Design the part that holds a touchscreen and its front surround in a plastic cover; one goes at the left edge and one at the right, 1,000 a year.

Datum: the line through two M3 threaded bosses, 90 mm apart, in the plane of the screen's back. The screen's edge runs parallel to that line, 4.5 mm inboard, and is 143 mm long. A soft foam gasket in front of the screen pushes it back against this part. The cover's inner face lies 6.5 mm forward of the datum plane and is solid from 4.4 mm outboard of the line. The cover's side wall stands 15 mm outboard.

Tightening the screws must press the screen forward and also draw the surround back against the cover. Indoors, dry.

The screws have to pull against two things at once, so the section is an L. A flat flange bears on the screen, and a lip reaches forward 7 mm to the cover. The bosses should stop the flange only once both bear, so the lip is 0.5 mm longer than the gap: one exactly as long, if folded 0.2 mm short, would leave the surround 0.2 mm loose with the screws tight. The extra covers 0.2 mm on the fold and 0.1 mm each on the bosses and the cover, with 0.1 mm to spare; the flange then tips by about 2 degrees, and the foam takes that up.

The flange runs 12 mm inboard of the screws and so overlaps the screen by 7.5 mm. The lip's outer face is 10 mm outboard: it lands on solid wall past 4.4 mm and, with the flange tipped, stays 4.7 mm clear of the side wall. At 120 mm long the part backs most of the screen's edge and reaches 15 mm past each screw.

I laser cut it from 1 mm galvanised DX51D and bend it once, at 1 mm inside radius. Steel keeps its pressure on the gasket, where a plastic bar would creep. Two 3.4 mm holes give the M3 screws some play. The part is symmetrical, so the same piece turned round serves the other side.

The model, in OpenSCAD:

```openscad
// Screen clamp.

$fn = 96;

WALL = 4;
BEZEL_T = 2.5;
LCD_T = 6;
GASKET_FITTED = 2;
LCD_BACK = BEZEL_T + GASKET_FITTED + LCD_T;
PEG_Y = 45;
CLAMP_T = 1;
CLAMP_L = 120;
CLAMP_IN = 12;
CLAMP_OUT = 10;
LIP_EXTRA = 0.5;  // the lip bears before the bosses stop the flange
M3_FREE = 3.4;

lip = LCD_BACK - WALL + LIP_EXTRA;
eps = 0.01;

// Points on an arc about c, from angle a0 to a1
function arc(c, r, a0, a1, n = $fn / 4) =
    [for (i = [0:n]) let (a = a0 + (a1 - a0) * i / n) c + r * [cos(a), sin(a)]];

module section() {
    bend = [CLAMP_OUT - 2 * CLAMP_T, CLAMP_T];
    polygon(concat(
        [[-CLAMP_IN, -CLAMP_T]],
        arc(bend, 2 * CLAMP_T, -90, 0),
        [[CLAMP_OUT, lip], [CLAMP_OUT - CLAMP_T, lip]],
        arc(bend, CLAMP_T, 0, -90),
        [[-CLAMP_IN, 0]]
    ));
}

module clamp() {
    difference() {
        rotate([90, 0, 0])
            linear_extrude(CLAMP_L, center = true)
                section();
        for (y = [-PEG_Y, PEG_Y])
            translate([0, y, -CLAMP_T - eps])
                cylinder(d = M3_FREE, h = CLAMP_T + 2 * eps);
    }
}

clamp();
```
